- Job: turns vacuum into the closing force of one gripper jaw. Two of these face each other in one bore.
- Datum: the end that stands on the jaw carrier; distances toward the middle of the cylinder, mm.
- Bore: 11 dia. Its mouth is at 8.5 with the jaw open; the cylinder's middle is at 15.0 with it shut. Air must still reach both pistons there.
- Seal: floating PTFE ring 11 x 10 x 1.2, with a hoop of 0.3 wire inside it. It must seat under a weak air flow.
- Return spring, 6.6 outside, between the two pistons.
- Carrier: an M2.5 screw enters 5.15; a brass insert 3.5 dia. x 5 is available. The piston must be held from turning while the screw is tightened.
- Force: up to 7.6 N; a stroke of 4.5 every 1.5 s, without lubrication.
- 400 a year.

With only a few newtons available, low friction decides the material. Acetal runs dry on a hard bore and turns easily. The land is 10.9 mm, which leaves 0.1 mm for growth with heat and damp; the ring does the sealing.

The piston is 13.5 mm long, so 1.5 mm stays free up to the cylinder's middle when shut. The groove starts 1.8 mm behind the face, which keeps the ring inside the bore when open. It is only 0.03 mm wider than the ring, because with more room a weak flow could slip round it without seating it. The groove is therefore turned to suit each lot of rings.

A cup 7 mm wide and 4.5 deep takes the spring and leaves 1.05 mm of wall under the groove. Land, groove and cup are turned in one chucking. The 8 mm spigot takes the insert, and two flats 7 mm across hold it while the screw is tightened.

The model, in CadQuery:

```python
"""Piston. It stands on its spigot, which takes a threaded insert; the cup in its face takes the return spring."""

import math
import cadquery as cq

LEAD = 0.3  # lead-in of bores and spigots
BREAK = 0.15  # broken edges and the lead-in of small holes
STROKE = 4.5  # each jaw
BODY_L = 22
BORE_D = 11  # hard anodised and polished
CARRIER_T = 6
RECESS_DEPTH = 1.5
SEAT_DEPTH = 2.5
PISTON_LAND, DEAD_GAP = 6, 3  # the gap stays between the shut pistons, under the port
SPIGOT_D, SPIGOT_AF = 8, 7  # the flats hold it while its screw is tightened
PISTON_PLAY = 0.1  # room for the bore's coat and for acetal's growth with heat and damp; the ring seals
CUP_D, CUP_DEPTH = 7, 4.5
SEAL_W = 1.2
SEAL_ROOT, SEAL_BACK = 9.1, 1.8  # the ring floats in its groove, which starts so far behind the piston's face
SEAL_SLACK = 0.03
INSERT_D = 3.5
INSERT_HOLE = 6.5
FACE_Y = BODY_L / 2 + STROKE + CARRIER_T  # where carrier and jaw meet
WEB_T = CARRIER_T - RECESS_DEPTH - SEAT_DEPTH
PISTON_L = FACE_Y - STROKE - WEB_T - DEAD_GAP / 2
SEAL_Z = PISTON_L - SEAL_BACK - SEAL_W


def drill_point(d, angle=140):
    return d / 2 / math.tan(math.radians(angle / 2))


r, land = (BORE_D - PISTON_PLAY) / 2, PISTON_L - PISTON_LAND
piston = (
    cq.Workplane("XZ")
    .polyline([
        (INSERT_D / 2 + BREAK, 0), (SPIGOT_D / 2 - LEAD, 0), (SPIGOT_D / 2, LEAD), (SPIGOT_D / 2, land), (r - LEAD, land), (r, land + LEAD),
        (r, SEAL_Z - SEAL_SLACK), (SEAL_ROOT / 2, SEAL_Z - SEAL_SLACK), (SEAL_ROOT / 2, SEAL_Z + SEAL_W), (r, SEAL_Z + SEAL_W),
        (r, PISTON_L - LEAD), (r - LEAD, PISTON_L), (CUP_D / 2 + LEAD, PISTON_L), (CUP_D / 2, PISTON_L - LEAD), (CUP_D / 2, PISTON_L - CUP_DEPTH),
        (0, PISTON_L - CUP_DEPTH), (0, INSERT_HOLE + drill_point(INSERT_D)), (INSERT_D / 2, INSERT_HOLE), (INSERT_D / 2, BREAK),
    ])
    .close()
    .revolve(360, (0, 0), (0, 1))
)
flats = (
    cq.Workplane("XY")
    .rarray((BORE_D + SPIGOT_AF) / 2, 1, 2, 1)
    .rect((BORE_D - SPIGOT_AF) / 2, BORE_D)
    .extrude(land)
)

result = piston.cut(flats)
```
